Until an optical plug is used, its polished ceramic tip has to be kept clean by something that fingers can push on and pull off. The ferrule is 2.499 mm in diameter and stands 2.1 mm ahead of the plug's front face, with a bevel on its first 0.5 mm; around it the plug has a round recess, 4.8 mm wide at its narrowest and 5 mm deep from that face. Nothing may touch the tip, however hard the piece is pushed. The plug's outside is 8.9 x 7.3 mm, and 400,000 pieces are needed a year at the lowest cost.

It is a throwaway piece that must stretch, so LDPE, injection moulded in a plain two-plate mould.

The grip comes from a 2.4 mm bore, 0.1 mm tight on the ferrule. Only the inner part of the bore is tight, up to 4.8 mm from the closed end. Beyond it the bore opens to 2.6 mm and more, so the cap finds the ferrule easily and the push stays light.

To protect the tip, the shank rather than the floor takes a hard push. The cap is 8.8 mm long with a 0.9 mm floor. When its shank bottoms in the 5 mm recess, the floor's inner face lies 2.9 mm ahead of the plug, 0.8 mm clear of the tip. The shank is 4.1 mm in diameter with draft toward its open end, so it enters the recess freely. A 5.5 mm head, 1.6 mm thick, gives the fingers an edge.

CAD program (CadQuery, mm):

```python
"""SC dust cap."""

from math import radians, tan
import cadquery as cq

DRAFT = 0.6
EDGE = 0.15
SLOPE = tan(radians(DRAFT))
SEAT_PLAY = 0.1
SC_FERRULE_D = 2.499
SC_CAP = {"head": 5.5, "head_l": 1.6, "shank": 4.1, "length": 8.8, "ferrule": SC_FERRULE_D, "fit": 0.1, "land_end": 4.8}


def revolved(*corners):
    """A round feature from the (x, diameter) corners of its half section."""
    return (
        cq.Workplane("XY")
        .polyline([(x, d / 2) for x, d in corners])
        .close()
        .revolve(360, (0, 0, 0), (1, 0, 0))
    )


def dust_cap(head, head_l, shank, length, ferrule, fit, land_end, floor=0.9):
    """A loose bore leads to a short land that grips the ferrule; the shank bottoms in the plug before the floor can touch the tip."""
    loose, tight = ferrule + SEAT_PLAY, ferrule - fit
    return revolved((0, 0), (0, head - 2 * EDGE), (EDGE, head), (head_l, head), (head_l, shank), (length, shank - 2 * SLOPE * (length - head_l)),
                    (length, loose + 2 * SLOPE * (length - land_end)), (land_end + 0.4, loose), (land_end, tight), (floor, tight), (floor, 0))


result = dust_cap(**SC_CAP)
```
